Behind the brush roller of a floor-scrubbing head a debris tray, 540 mm long and up to 3 kg when full, has to rest on something that lets it slide out to the left and lets its water drain to the floor. Taking the roller's axis as datum, the roller's radius is 50 mm and the floor lies 50 mm below; the tray's flat underside lies 31 mm below and reaches from 53 to 101 mm behind, with rows of drain holes 120 mm long, 78 mm behind, at the middle and 165 mm to either side. The only support is the head's rear wall, stainless steel, whose outer face is 106 mm behind the axis and whose lower edge is 15 mm below it; everything is wet with detergent, and 1,500 are needed a year.

A shallow channel, 500 mm long, carries the tray from one side. Its rear leg laps the outside of the wall by 12 mm, for welding, so I take the same kind of steel: 304, 1.5 mm, laser cut with two bends and left bare. Thin sheet also keeps the underside 17.5 mm off the floor.

The front lip guides the tray as it slides. It is only 8 mm high: its top edge passes the bristles by 4.6 mm, while at the height of the axis it would stand inside the roller's radius.

Three slots, 150 × 16 mm, lie under the drain holes. They leave 50 mm of metal to carry the load across. Even with all 30 N at the tray's front edge, 25 mm ahead of the slots' middle, that gives 30 × 25 / (50 × 1.5² / 6) = 40 MPa.

The model, in CadQuery:

```python
"""Tray rail. x: to the left from the tray's middle, y: rearward, z: up; the roller's axis lies at y = 525, z = 85."""

import cadquery as cq

ROLLER_R = 50
ROLLER_Y = (415, 525)
TUNNEL_Y = (353, 631)

TRAY_Z = 54
TRAY_DRAIN_Y = 603

t = 1.5
rear, front = TUNNEL_Y[1] + 1.5, ROLLER_Y[1] + ROLLER_R - 0.5

rail = (
    cq.Workplane("YZ")
    .moveTo(front, TRAY_Z + 8)
    .lineTo(front, TRAY_Z + t)
    .tangentArcPoint((2 * t, -2 * t))
    .lineTo(rear - 2 * t, TRAY_Z - t)
    .tangentArcPoint((2 * t, 2 * t))
    .lineTo(rear, 82)
    .lineTo(rear - t, 82)
    .lineTo(rear - t, TRAY_Z + t)
    .tangentArcPoint((-t, -t))
    .lineTo(front + 2 * t, TRAY_Z)
    .tangentArcPoint((-t, t))
    .lineTo(front + t, TRAY_Z + 8)
    .close()
    .extrude(250, both=True)
)

# the tray drains through these
drains = (
    cq.Workplane("XY", origin=(0, TRAY_DRAIN_Y, TRAY_Z - t))
    .pushPoints([(x, 0) for x in (-165, 0, 165)])
    .slot2D(150, 16)
    .extrude(t)
)

result = rail.cut(drains)
```
